Two thin plastic half shells meet along a drone's belly, and this longeron backs their seam from the firewall to the camera window. It runs on the centre line from 9 to 381 mm behind the firewall's front. Measured down from the thrust line, the shells' inner face lies at 70 mm at the front end, 95 mm at station 100, 112 mm at 200 and 116 mm from 300 on. Both shells are glued to it. It must also restrain their growth in the sun, and it crosses one 3 mm frame at station 252, which is notched for its whole section. Three plates above it limit its depth. The nose tray's underside lies 58 mm below the thrust line from station 11 to 124. The gear plate's slopes from 72 mm at station 62 to 101 mm at 235. The floor's lies at 75 mm from station 132 aft. Petrol can collect along it. 120 are needed a year.

Spruce along the grain grows far less with heat than the plastic and is stiff for its mass, so it restrains the shells. The strip is 8 mm wide, which gives each shell a 4 mm lap, and 10 mm deep.

The belly's curve decides the process. Near station 200 its radius is about 600 mm. A straight strip 10 mm deep, bent to that, would strain 5 / 600 = 0.8%. At 10 GPa that is about 83 MPa, near spruce's breaking stress, and its spring-back would pull at the seam.

I therefore laser-cut the curve from an 8 mm board with the grain lengthwise. Both long edges follow the shell, so the depth stays even. Varnish protects it from petrol; the glue faces stay bare, and are sanded first, because glue holds poorly on the laser's char.

The model, in build123d:

```python
"""Front keel.

The solid has x aft from the firewall's front, y up from the thrust line and z across.
In the functions for the shell's lines, x is across, y aft and z up.
"""

import functools
import math
from build123d import *

PLY, THICK_PLY = 3, 6
BOND = 0.1  # glue line
WALL = 1.2
CABIN = 105  # half width
STERN = 1355
LINES = [
    (0, 78, -68, 64, 38, 34),
    (100, CABIN, -98, 79, 36, 37),
    (200, CABIN, -115, 88, 28, 39),
    (300, CABIN, -117, 91, 19, 40),
    (440, CABIN, -117, 86, 25, 40),
    (610, CABIN, -115, 65, 38, 43),
    (900, 64, -111, 3, 38, 36),
    (1215, 30, -106, -59, 14, 15),
    (STERN, 21, -103, -66, 10, 12),
]
FAIR = 90  # the corners of the lines plan are faired over this length each way
FULLNESS, DRAFT = 0.75, 2.5
FIREWALL = THICK_PLY + PLY
KEEL_WIDE, KEEL_DEEP = 8, 10  # spruce longerons, which both shells lap onto along their seams
CAMERA_Y = 425
WINDOW_RING_D = 88


def tan(degrees):
    return math.tan(math.radians(degrees))


def steps(a, b, count):
    return [a + (b - a) * k / count for k in range(count + 1)]


def solve(f, target, a=0.0, b=1.0):
    """Where the steadily rising or falling f reaches target."""
    rising = f(b) > f(a)
    for _ in range(36):
        middle = (a + b) / 2
        a, b = (middle, b) if (f(middle) < target) == rising else (a, middle)
    return a


def closed(*runs):
    """A face bounded by these curves and corner points, joined in turn by straight lines."""
    ends = [(run @ 0, run @ 1) if isinstance(run, Edge) else (Vector(run), Vector(run)) for run in runs]
    links = [Edge.make_line(a[1], b[0]) for a, b in zip(ends, ends[1:] + ends[:1]) if (a[1] - b[0]).length > 1e-6]
    return Face(Wire([*(run for run in runs if isinstance(run, Edge)), *links]))


def spline(points):
    return Edge.make_spline([Vector(p) for p in points], parameters=steps(0, 1, len(points) - 1))


@functools.cache
def lines(y, inset=0.0):
    """Half width, keel, crown, and the bottom and top of the flat side at station y, `inset` inside the skin."""

    def plan(at):
        k = min(max(sum(row[0] < at for row in LINES) - 1, 0), len(LINES) - 2)
        a, b = LINES[k], LINES[k + 1]
        return [u + (v - u) * (at - a[0]) / (b[0] - a[0]) for u, v in zip(a[1:], b[1:])]

    spots = steps(-1, 1, 36)
    weights = [1 + math.cos(math.pi * s) for s in spots]
    w, keel, crown, shoulder, bilge = (sum(v * k for v, k in zip(column, weights)) / sum(weights) for column in zip(*(plan(y + FAIR * s) for s in spots)))
    return w - inset, keel + inset, crown - inset, keel + bilge, crown - shoulder


def quarter(section, top):
    """Control points (x, z) of the shoulder or bilge, from the centre seam to the flat side."""
    w, keel, crown, low, high = section
    seam, side, fall = (crown, high, -w * tan(DRAFT)) if top else (keel, low, w * tan(DRAFT))
    return [(0, seam), (FULLNESS * w, seam + FULLNESS * fall), (w, side + FULLNESS * (seam + fall - side)), (w, side)]


def bezier(controls, t, k):
    return sum(c[k] * f for c, f in zip(controls, ((1 - t) ** 3, 3 * t * (1 - t) ** 2, 3 * t * t * (1 - t), t**3)))


def skin_z(x, y, inset, top=True):
    controls = quarter(lines(y, inset), top)
    return bezier(controls, solve(lambda t: bezier(controls, t, 0), abs(x)), 1)


def keel_z(y, top=False, deep=0.0):
    """A longeron's outer face, or so much deeper inside."""
    return skin_z(KEEL_WIDE / 2, y, WALL + BOND, top) + (-deep if top else deep)


y0 = FIREWALL + BOND
y1 = CAMERA_Y - WINDOW_RING_D / 2 - 0.5
top = False

edge = lambda deep: [(y, keel_z(y, top, deep)) for y in steps(y0, y1, 30)]
with BuildPart() as strip:
    extrude(closed(spline(edge(0)), spline(edge(KEEL_DEEP)[::-1])), KEEL_WIDE / 2, both=True)

result = strip.part
```
